A red diode module shows the path of an invisible laser beam. It has to be aimed through a rod 7 mm in diameter and 185 mm long, whose middle is about 430 mm away. This part carries the module and lets it be aimed.

- Module: 12 mm in diameter, 44 mm long, smooth brass.
- Support: an upright plate 12 mm thick with a 30 mm bore on the beam axis. A set screw presses from above at the middle of the plate.
- Free length from the plate's middle: 26 mm ahead, 40 mm behind.
- The module must be able to shift 1 mm and tilt 2° in any direction, then stay put through transport.
- Adjustment with a hexagon key, from the side.
- Needed: 120 a year.

Shift and tilt together call for two rings of three screws, set apart along the module. The sleeve that holds them is round, so it is turned from aluminium 6061-T6, 29.95 mm outside to slip into the 30 mm bore.

The bore is 16 mm, which leaves 2 mm all round the module. Over the sleeve's 40 mm length that allows nearly 6° of tilt when centred.

Six M3 threads run radially through the 7 mm wall, 120° apart, in rings 14 mm either side of the middle. The supporting plate covers only 6 mm each way, so a key reaches every screw. With the rings 28 mm apart, one turn of 0.5 mm at one ring tilts the module by about 18 mrad, and small part-turns do the final aiming. The three screws of each ring, tightened together, then lock it.

The outer ends are chamfered to enter the bore easily.

The model, in OpenSCAD:

```openscad
// Pointer sleeve.

$fn = 96;

pointer_screws = [for (z = [-14, 14], a = [90, 210, 330]) [a, z]];

// A thread at its major diameter, running inwards from radius r.
module tap(r, a, z, m, depth) {
    rotate(a)
        translate([r, 0, z])
            rotate([0, -90, 0])
                cylinder(d = m, h = depth);
}

// A half section of (diameter, z), revolved about z.
module turned(outline) {
    rotate_extrude()
        polygon([for (p = outline) [p[0] / 2, p[1]]]);
}

difference() {
    turned([[16, -20], [29, -20], [29.95, -19.5], [29.95, 19.5], [29, 20], [16, 20]]);
    for (s = pointer_screws)
        tap(15, s[0], s[1], 3, 10);
}
```
